Design the fixed base of a robot arm; 2,000 a year. Datum: centre of the foot face, x forward, z up.
- Foot: four M12 studs on a 180 mm square; 6 mm dowels at (70, 93) and (−70, −93).
- Drive: a 142 mm flange seats at z 152 on twelve M5, 132 mm circle. Its 80 mm square motor, corners rounded by 6 mm, hangs 104 mm below; its leads go to the rear.
- The turning column, 234 mm across, starts at z 218. Its zero mark is on the left; its stop nose reaches out to 138 mm radius.
- A 16 mm cable bundle rolls round the drive on about 88 mm radius and leaves to the rear. Its clip: M4 at (−112, 21, 18).
- Rear connector plate at x −150: M4 at y ±67, z 23 and 106; y ±64, z 189. Two M4 screw ends stand 1 mm through it at z 23, y 10 and 42.
- Stop pin: 16 mm, upright at x −130, held below z 184, free to bend sideways above. It passes 9 kN at z 224.
- Plate round the pin, 84 x 24 x 3 mm: seat at z 205.5, two M4 at (−130, ±36).
- Earth bar: two M4, 70 mm apart, at x −78, z 125.
- Rubber pad, 52 mm square: M6 at (−114, 80, 164), facing left.
- Bottom cover, a 152 mm disc 2 mm thick: seat at z 5, four M4 on a 140 mm circle.

Loads: 459 N m tilt, 399 N m twist. Factory floor, knocks.

The motor needs a stiff seat in the middle and the cable needs a free ring round it, so I make a drum with a pedestal inside, joined at the floor, and a connector box behind. The box is wider inside than its rear opening, which calls for a sand core. At 2,000 a year that means gravity die casting, in A356 heat-treated to T6.

The drum's wall is about 7 mm, the pedestal's 6 mm and the floor 12 mm, but 7 mm at the pedestal's root, over the recess for the bottom cover. The ring is 22 mm wide at its narrowest, enough for the 16 mm bundle. Outer faces that run along the die's pull slope by about 3% or more. Foot, top and rear are milled; their stock slopes likewise, from 1.5 mm at the edges to between 3.8 and 5 mm at the parting. The top ends at z 217, 1 mm under the column.

The pin stands in a solid block, in a reamed hole 32 mm deep that opens below, so that a bent pin can be driven out. Above it a 17 x 56 mm pocket lets the pin lean. One foot dowel has a round hole; the other has a slot pointing to it, so both always fit.

CAD program (build123d, mm):

```python
"""Base."""

import math
from collections import namedtuple
from functools import cache
from build123d import *

DRAFT = 0.03  # slope of cast faces away from the parting
FAR = 600  # larger than any piece
FIT = 0.04
STOCK = 1.5  # on cast faces that are machined
DOWEL_PLAY = 1
UP, DOWN, LEFT, RIGHT, FORE, AFT = (Vector(v) for v in ((0, 0, 1), (0, 0, -1), (0, 1, 0), (0, -1, 0), (1, 0, 0), (-1, 0, 0)))
FOOT, FOOT_T, FOOT_R, FOOT_PITCH, FOOT_SEAT = 210, 18, 16, 180, 13
BASE_H, DRUM_LOW_R, DRUM_R = 217, 104, 117
BOX_BACK, BOX_W, BOX_LOW, BOX_TOP, BOX_BEVEL = -150, 154, 12, 208, 14
PAD_X, PAD_Y, PAD_Z, PAD, PAD_T = -114, 80, 164, 52, 13
STOP_X = -130
STOP_D = 16
STOP_PLATE_L = 84
STOP_PLATE_W = 24
STOP_PLATE_T = 3
STOP_PLATE_Z = BOX_TOP - 2.5
STOP_SEAT, STOP_SHANK_L, STOP_POCKET_L, STOP_POCKET_W = 184, 32, 56, 17
PRY_X = 45
PRY_W = 12
PRY_H = 4
BASE_WALL, BASE_FLOOR, PEDESTAL_R, SOLE_D, SOLE_Z, SOLE_T = 7, 12, 75, 152, 5, 2
PANEL_T, PLUG_Y, PLUG_Z = 3, 26, 58
Gear = namedtuple("Gear", "od flange body length tail out proud cup pcd screws screw out_pcd out_screws out_screw race")
GEAR_J1 = Gear(142, 45, 122, 57, 0, 96, 4, 82, 132, 12, 5, 55, 8, 10, 111)  # hat type: its wide race bears the 459 N m of tilt
ADAPTER_T = 12
J1_SEAT = 164
J2_SEAT = 27
J3_SEAT = 30
SEAT_THROAT_R = 56.5  # the motor's rounded corners pass through it
BUNDLE = 16
CLIP_T = 1
EARTH_BAR_L = 80
EARTH_BAR_T = 9
THREAD = {3: (0.5, 3.4, 5.5, 2.5), 4: (0.7, 4.5, 7, 3), 5: (0.8, 5.5, 8.5, 4), 6: (1, 6.6, 10, 5), 8: (1.25, 9, 13, 6), 10: (1.5, 11, 16, 8),
          12: (1.75, 13.5, 18, 10)}
LEAD_IN = 0.4
POINT = math.tan(math.radians(20))


def level(z, way=1):
    return Plane((0, 0, z), (1, 0, 0), (0, 0, way))


def side(y, way=1):
    """A plane across Y that faces left (1) or right (-1)."""
    return Plane((0, y, 0), (1, 0, 0), (0, way, 0))


def front(x, way=1):
    return Plane((x, 0, 0), (0, 1, 0), (way, 0, 0))


def outline(plane, corners):
    """A polygon through corners (u, v) or (u, v, radius)."""
    spots = [Vector(c[:2]) for c in corners]
    bends = []
    for k, c in enumerate(corners):
        here, r = spots[k], c[2] if len(c) > 2 else 0
        a, b = (spots[k - 1] - here).normalized(), (spots[(k + 1) % len(spots)] - here).normalized()
        half = math.radians(a.get_angle(b)) / 2
        reach = r / math.tan(half)
        bends.append([here + a * reach, here + (a + b).normalized() * (r / math.sin(half) - r), here + b * reach] if r else [here])
    edges = []
    for bend, following in zip(bends, bends[1:] + bends[:1]):
        edges += [Edge.make_three_point_arc(*bend)] if len(bend) > 1 else []
        edges.append(Edge.make_line(bend[-1], following[0]))
    return plane * Face(Wire(edges))


def prism(plane, corners, length):
    return Solid.extrude(outline(plane, corners), plane.z_dir * length)


def lofted(sections, ruled=True):
    return Solid.make_loft([s.outer_wire() for s in sections], ruled)


def turned(plane, profile):
    """A profile of (radius, height) corners, revolved about the plane's normal."""
    return Solid.revolve(outline(Plane(plane.origin, plane.x_dir, -plane.y_dir), profile), 360, Axis(plane.origin, plane.z_dir))


def oblong(w, h, r=0, u=0, v=0):
    return [(u - w / 2, v - h / 2, r), (u + w / 2, v - h / 2, r), (u + w / 2, v + h / 2, r), (u - w / 2, v + h / 2, r)]


def mirrored(half):
    """Corners from v = 0 round to v = 0, and back on the other side."""
    return [*half, *((u, -v, *r) for u, v, *r in reversed(half) if v)]


def swapped(corners):
    return [(v, u, *r) for u, v, *r in corners]


def facing(at, way):
    return Plane(at, (0, 1, 0) if abs(way.X) > 0.9 else FORE - way * way.X, way)


def ring(plane, pcd, count, start=0):
    return [plane.from_local_coords(Vector(pcd / 2, 0).rotate(Axis.Z, start + 360 * k / count)) for k in range(count)]


def pairs(*spots):
    return [(s * a, b) for a, b in spots for s in (1, -1) if s > 0 or a]


def post(at, way, d, length, taper=0.0):
    """A round boss that loses taper a side for each millimetre of its length."""
    return turned(facing(at, way), [(0, 0), (d / 2, 0), (d / 2 - taper * length, length), (0, length)])


def past_stock(plane, pull, half):
    """What lies beyond the machining stock on a face that runs along the die's pull: the stock is ridged at the parting."""
    across = Plane(plane.origin - pull * plane.origin.dot(pull), pull, pull.cross(plane.z_dir))
    eaves = STOCK + DRAFT * (half - 200)
    return prism(across.offset(-FAR), [(-200, eaves), (0, STOCK + DRAFT * half), (200, eaves), (200, FAR), (-200, FAR)], 2 * FAR)


Bolts = namedtuple("Bolts", "spots way size length grip head", defaults=["ISO4762"])
Round = namedtuple("Round", "kind spots way d depth")
Flat = namedtuple("Flat", "plane a b rise cutter")


def tapped(bolts, through=None):
    pitch = THREAD[bolts.size][0]
    return Round("tap", [p - bolts.way * bolts.grip for p in bolts.spots], bolts.way, bolts.size,
                 (through or bolts.length - bolts.grip) + 2.5 * pitch)


def from_behind(cut, wall):
    return cut._replace(spots=[p - cut.way * wall for p in cut.spots], way=-cut.way)


def bore(plane, d, depth, kind="bore"):
    return Round(kind, [plane.origin], plane.z_dir, d, depth)


def dowel_seats(pins, way, d, depth, through=None):
    """A reamed hole for the first dowel; for the second a drilled hole, milled to a slot that points to the first."""
    along = (pins[0] - pins[1]).normalized() * (DOWEL_PLAY / 2)
    return [Round("ream", pins[:1], way, d, through or depth), Round("drill", pins[1:], way, d - 0.2, (through or depth) + 1),
            Round("slot", [pins[1] - along, pins[1] + along], way, d + FIT, depth)]


def flat_corners(cut):
    a, b = (cut.plane.to_local_coords(Vector(p)) for p in (cut.a, cut.b))
    return oblong(abs(b.X - a.X), abs(b.Y - a.Y), cut.cutter / 2, (a.X + b.X) / 2, (a.Y + b.Y) / 2)


def round_profile(kind, d, depth):
    r = d / 2
    if kind == "tap":
        pitch = THREAD[d][0]
        core, low = r - pitch / 2, depth + 2 * pitch
        return [(0, 0), (r, 0), (r, -depth), (core, -depth), (core, -low), (0, -low - core * POINT)]
    return {"drill": [(0, 0), (r, 0), (r, -depth), (0, -depth - r * POINT)],
            "ream": [(0, 0), (r + LEAD_IN, 0), (r, -LEAD_IN), (r, -depth), (r - 0.1, -depth), (r - 0.1, -depth - 1), (0, -depth - 1 - r * POINT)],
            "bore": [(0, 0), (r + LEAD_IN, 0), (r, -LEAD_IN), (r, -depth), (0, -depth)],
            "spigot": [(r - LEAD_IN, 0), (r + 6, 0), (r + 6, -depth), (r, -depth), (r, -LEAD_IN)],
            "groove": [(r - 1.5, 0), (r + 1.5, 0), (r + 1.5, -depth), (r - 1.5, -depth)],
            "countersink": [(0, 0), (r, 0), (0, -depth)]}.get(kind, [(0, 0), (r, 0), (r, -depth), (0, -depth)])


def machine(cuts):
    """Takes faces, bores and holes off the part that is being built."""
    for cut in cuts:
        if isinstance(cut, Flat):
            extrude(outline(cut.plane, flat_corners(cut)), cut.rise, dir=cut.plane.z_dir, mode=Mode.SUBTRACT, clean=False)
        elif cut.kind == "slot":
            a, b = cut.spots
            with BuildSketch(Plane((a + b) / 2, b - a, cut.way), mode=Mode.PRIVATE) as slot:
                SlotCenterToCenter((b - a).length, cut.d)
            extrude(slot.sketch, cut.depth, dir=-cut.way, mode=Mode.SUBTRACT, clean=False)
        else:
            with Locations(*[facing(p, cut.way) for p in cut.spots]):
                add(turned(Plane.XY, round_profile(cut.kind, cut.d, cut.depth)), mode=Mode.SUBTRACT, clean=False)


def take(*shapes):
    add(list(shapes), mode=Mode.SUBTRACT, clean=False)


def join(*shapes):
    add(list(shapes), clean=False)


@cache
def base_skin():
    half, crown = FOOT / 2, FOOT / 2 * DRAFT
    with BuildPart() as foot:
        add(prism(level(-10), mirrored([(half + 1, 0), (half - crown, half, FOOT_R), (crown - half, half, FOOT_R), (-half - 1, 0)]), 60))
        add(turned(level(0), [(0, -10), (150, -10), (150, FOOT_T - 3), (DRUM_LOW_R + 3, FOOT_T, 14), (DRUM_LOW_R - 3, FOOT_T + 20),
                              (0, FOOT_T + 20)]), mode=Mode.INTERSECT)
    with BuildPart() as skin:
        add(turned(level(0), [(0, 5), (DRUM_LOW_R, 5), (DRUM_R + 0.5, BASE_H + 10), (0, BASE_H + 10)]))
        add(foot.part)
        w = BOX_W / 2
        box = mirrored([(BOX_LOW - 2, 0), (BOX_LOW, w, 5), (BOX_TOP - BOX_BEVEL, w, 6), (BOX_TOP - 2, w - BOX_BEVEL, 6), (BOX_TOP, 0)])
        add(prism(front(BOX_BACK - 10), swapped(box), 110))
    return skin.part


def clocked(plane, angle):
    return Plane(plane.origin, plane.x_dir.rotate(Axis((0, 0, 0), plane.z_dir), angle), plane.z_dir)


def gear_bolts(gear, plane, length, packing=0):
    return Bolts(ring(plane.offset(gear.flange), gear.pcd, gear.screws, 180 / gear.screws), plane.z_dir, gear.screw, length, gear.flange + packing)


Clip = namedtuple("Clip", "plane d")


def clip_on(seat, way, along, d=BUNDLE):
    return Clip(Plane(Vector(seat) + way * (d / 2 + CLIP_T), along, way), d)


def clip_bolt(clip):
    size, length, head = (5, 10, "ISO4762") if clip.d > BUNDLE else (4, 8, "ISO7380")
    return Bolts([clip.plane.from_local_coords((0, clip.d / 2 + 6, CLIP_T - clip.d / 2))], clip.plane.z_dir, size, length, 2 * CLIP_T, head)


J1_GEAR = clocked(level(J1_SEAT), 90)
J2_GEAR = clocked(side(J2_SEAT), -105)
J3_GEAR = clocked(side(J3_SEAT), -25)
J1_MOTOR, J2_MOTOR, J3_MOTOR = (p.offset(-ADAPTER_T) for p in (J1_GEAR, J2_GEAR, J3_GEAR))
J1_GEAR_BOLTS = gear_bolts(GEAR_J1, J1_GEAR, 70, ADAPTER_T)
STUDS = [Vector(x, y, 0) * (FOOT_PITCH / 2) for x in (1, -1) for y in (1, -1)]
FOOT_PINS = [Vector(FOOT_PITCH / 2 - 20, FOOT_PITCH / 2 + 3, 0), Vector(20 - FOOT_PITCH / 2, -FOOT_PITCH / 2 - 3, 0)]
SOLE_BOLTS = Bolts(ring(level(SOLE_Z - SOLE_T), SOLE_D - 12, 4, 45), DOWN, 4, 8, SOLE_T, "ISO7380")
PANEL_BOLTS = Bolts([Vector(BOX_BACK - PANEL_T, y, z) for y, z in pairs((67, 23), (67, 106), (64, 189))], AFT, 4, 10, PANEL_T)
PAD_BOLT = Bolts([Vector(PAD_X, PAD_Y + PAD_T, PAD_Z)], LEFT, 6, 20, PAD_T, "ISO10642")
STOP_BOLTS = Bolts([Vector(STOP_X, s * (STOP_PLATE_L / 2 - 6), STOP_PLATE_Z + STOP_PLATE_T) for s in (1, -1)], UP, 4, 10, STOP_PLATE_T, "ISO7380")
EARTH_BAR = Plane((-PEDESTAL_R - 3, 0, 125), LEFT, AFT)
EARTH_BAR_BOLTS = Bolts(ring(EARTH_BAR.offset(EARTH_BAR_T), EARTH_BAR_L - 10, 2), AFT, 4, 16, EARTH_BAR_T)


def panel_plane(y, z):
    return Plane((BOX_BACK - PANEL_T, y, z), LEFT, AFT)


def power_bolts(plane):
    """Heavy-duty housing of size 6B: M4 on 32 x 70, over a cut-out of 35 x 52."""
    return Bolts([plane.from_local_coords((*p, 4)) for p in pairs((16, 35), (16, -35))], plane.z_dir, 4, 8, 4, "ISO7380")


POWER_SOCKET = panel_plane(PLUG_Y, PLUG_Z)
POWER_BOLTS = power_bolts(POWER_SOCKET)


def round_j1(r, angle, z=0):
    return Vector(r, 0, z).rotate(Axis.Z, angle)


LOOP_R = 88  # the harness rolls round the pedestal on this radius
BASE_CLIP = clip_on(round_j1(LOOP_R + 13, 172, BOX_LOW + 6), UP, round_j1(1, 60))


def sync_boss(low, high):
    """Carries the mark of the column's zero."""
    return lofted([outline(side(y, -1), oblong(10 + grow, high - low, 3, 0, (low + high) / 2)) for y, grow in ((DRUM_R - 3, 5), (DRUM_R + 2, 0))])


def base_body():
    with BuildPart() as body:
        join(base_skin())
        for plane, half in ((level(0, -1), FOOT / 2), (level(BASE_H), DRUM_R), (front(BOX_BACK, -1), BOX_W / 2)):
            take(past_stock(plane, LEFT, half))
        join(sync_boss(BASE_H - 12, BASE_H + 1))
        take(prism(side(DRUM_R + 5, -1), oblong(1.5, 12, 0, 0, BASE_H), 4.5))
        join(lofted([outline(side(y, -1), oblong(PAD + grow, PAD + grow, 7, PAD_X, PAD_Z)) for y, grow in ((PAD_Y - 8, 10), (PAD_Y, 4))]))
    return body.part


def base_room():
    """A ring for the harness loop, the pedestal for the motor, and the connector box."""
    seat, w = J1_MOTOR.origin.Z, BOX_W / 2 - BASE_WALL
    with BuildPart() as room:
        join(prism(front(BOX_BACK + 12), swapped(mirrored([(BOX_LOW + 6, w, 4), (BOX_TOP - 9, w, 16)])), 60))
        join(prism(front(BOX_BACK - 25), oblong(2 * w - 22, 156, 8, 0, 104), 50))
        take(turned(level(160), [(0, 0), (DRUM_R - 1, 0), (DRUM_R - 1, 60), (0, 60)]),
             prism(level(STOP_SEAT - STOP_SHANK_L), oblong(34, 38, 13, STOP_X + 3), 60),
             prism(level(STOP_SEAT - 6), oblong(STOP_POCKET_W + 20, STOP_POCKET_L + 10, 8, STOP_X + 5), 40),
             *[post(p, DOWN, 11, 17) for p in STOP_BOLTS.spots])
        join(turned(level(BASE_FLOOR), [(PEDESTAL_R, 0, 3), (DRUM_LOW_R - BASE_WALL, 0, 3), (DRUM_R - BASE_WALL + 1, BASE_H + 10),
                                        (PEDESTAL_R, BASE_H + 10)]))
        take(prism(-EARTH_BAR.offset(STOCK), oblong(EARTH_BAR_L + 4, 14, 3), 20))
        join(turned(level(0), [(0, -25), (65, -25), (65, 22), (69, 30), (69, seat - 14), (SEAT_THROAT_R, seat - 11),
                               (SEAT_THROAT_R, seat + STOCK), (69, seat + STOCK), (69, seat + 20), (PEDESTAL_R + 8, seat + 20),
                               (PEDESTAL_R + 8, BASE_H + 15), (0, BASE_H + 15)]))
        join(prism(front(-100), oblong(56, 52, 10, 0, 52), 50))
        join(prism(level(STOP_SEAT + STOCK), oblong(STOP_POCKET_W - 2 * STOCK, STOP_POCKET_L - 2 * STOCK, 5, STOP_X), 45))
    return room.part


BASE_CUTS = [
    Flat(level(0, -1), (-220, -220, 0), (220, 220, 0), 6, 80), Flat(level(BASE_H), (-220, -220, 0), (220, 220, 0), 6, 80),
    Flat(front(BOX_BACK, -1), (0, -180, -100), (0, 180, 320), 6, 80),
    *[Flat(side(hand * 77.5, hand), (end * 72, 0, FOOT_SEAT), (end * 125, 0, FOOT_SEAT + 12), 29, 10) for hand in (1, -1) for end in (1, -1)],
    bore(level(0, -1), SOLE_D + 0.6, SOLE_Z, "recess"), Round("drill", STUDS, DOWN, THREAD[12][1], FOOT_SEAT + 0.5),
    *dowel_seats(FOOT_PINS, DOWN, 6, 9, FOOT_T + 1), tapped(SOLE_BOLTS), from_behind(tapped(clip_bolt(BASE_CLIP), 8), 8),
    bore(J1_MOTOR.offset(20), GEAR_J1.od, 20), tapped(J1_GEAR_BOLTS, 14),
    *[Flat(level(z), (STOP_X - w / 2, -l / 2, 0), (STOP_X + w / 2, l / 2, 0), BOX_TOP + 0.5 - z, cutter)
      for z, w, l, cutter in ((STOP_PLATE_Z, STOP_PLATE_W + 1, STOP_PLATE_L + 16, 10), (STOP_SEAT, STOP_POCKET_W, STOP_POCKET_L, 12))],
    Round("ream", [Vector(STOP_X, 0, STOP_SEAT)], UP, STOP_D, STOP_SHANK_L + 1), tapped(STOP_BOLTS),
    *[Flat(level(PRY_H, -1), (PRY_X - PRY_W / 2, s * (FOOT / 2 - 5), 0), (PRY_X + PRY_W / 2, s * (FOOT / 2 + 12), 0), PRY_H + 0.5, 8) for s in (1, -1)],
    Round("drill", [p + AFT * math.copysign(11, p.X) for p in FOOT_PINS], DOWN, 5, FOOT_T + 8),  # pilots for new dowels
    Flat(EARTH_BAR, *[EARTH_BAR.from_local_coords((s * (EARTH_BAR_L / 2 + 14), s * 12, 0)) for s in (1, -1)], 3, 20), tapped(EARTH_BAR_BOLTS),
    Round("drill", [p + FORE * (PANEL_T + POWER_BOLTS.grip) for p in POWER_BOLTS.spots[:2]], AFT, 5, 2),
    tapped(PANEL_BOLTS), tapped(PAD_BOLT, PAD_Y - BOX_W / 2 + BASE_WALL)]
body = base_body()
room = base_room()
cuts = BASE_CUTS

with BuildPart() as link:
    join(body)
    take(room)
    machine(cuts)

result = link.part
```
